Saline can run down the flat rear panel of a hospital cart, and this part must carry it out over the gap below the panel. Measured from the panel's lower edge and outer face, the top of the plastic base cover lies 3.5 mm lower and reaches up to 35 mm out; the panel has M4 threads 12 mm above its edge, at the middle and 90 mm to each side. A pump's plate begins 25 mm above the edge, the side panels leave about 298 mm between them, and 30 carts are built a year.

This is a small roof that carries no load but is often wet with salt water. I use 1.5 mm 5052-H32 aluminium, which stands salt well, laser-cut, bent once and coated.

The upright flange lies on the panel and ends 18 mm above its edge, 7 mm below the pump. Three 4.5 mm holes match the threads. Saline running down the panel would creep behind a flange that only lies on it, and drip into the gap. So once the sill is screwed on, a 3 mm bead of neutral-cure silicone closes the flange's top edge over its whole 286 mm, and leaves 4 mm to the pump. Two of the screws that hold the panel sit 119 mm to each side of its middle, and their heads begin 1.25 mm above the flange. There the bead is wiped down to 1 mm, so that no silicone gets under the heads. The roof reaches 42 mm out, so drops fall 7 mm beyond the cover's top.

It falls 3.5 mm on the way, so water does not stand on it, and still clears the cover's top by nearly 3 mm. At 286 mm wide it leaves about 6 mm to each side panel. The inside of the bend has a radius of 1.5 mm, equal to the sheet's thickness.

The part in CadQuery (millimetres):

```python
"""Drip sill. Roofs the gap between rear panel and base covers, and sheds spilt saline outside.

The panel's outer face is at y = 0, and its lower edge at z = 496."""

import math
import cadquery as cq

SILL_SCREWS = [(x, 508) for x in (-90, 0, 90)]
# Once the sill is screwed on, a 3 mm bead of neutral-cure silicone seals its top edge to the panel; below the panel's own two screws it is 1 mm
SILL_PATH = [(0.75, 514), (0.75, 499), (42, 495.5)]
SILL_T = 1.5
SILL_WIDTH = 286
CLEAR = {3: 3.4, 4: 4.5, 5: 5.5, 6: 6.6, 8: 9, 10: 11}

# The section of the folded sheet, whose middle runs through the corners of SILL_PATH
top, bend, lip = SILL_PATH
half = SILL_T / 2
fall = math.atan2(bend[1] - lip[1], lip[0] - bend[0])
rise = half * math.cos(fall) / (1 + math.sin(fall))
inner = (bend[0] + half, bend[1] + rise)
outer = (bend[0] - half, bend[1] - rise)
across = (half * math.sin(fall), half * math.cos(fall))

part = (
    cq.Workplane("YZ", origin=(-SILL_WIDTH / 2, 0, 0))
    .polyline([
        (top[0] + half, top[1]),
        inner,
        (lip[0] + across[0], lip[1] + across[1]),
        (lip[0] - across[0], lip[1] - across[1]),
        outer,
        (top[0] - half, top[1]),
    ])
    .close()
    .extrude(SILL_WIDTH)
)
part = part.edges(cq.selectors.NearestToPointSelector((0, *inner))).fillet(SILL_T)
part = part.edges(cq.selectors.NearestToPointSelector((0, *outer))).fillet(2 * SILL_T)

holes = (
    cq.Workplane("XZ", origin=(0, SILL_T, 0))
    .pushPoints(SILL_SCREWS)
    .circle(CLEAR[4] / 2)
    .extrude(SILL_T)
)

result = part.cut(holes)
```
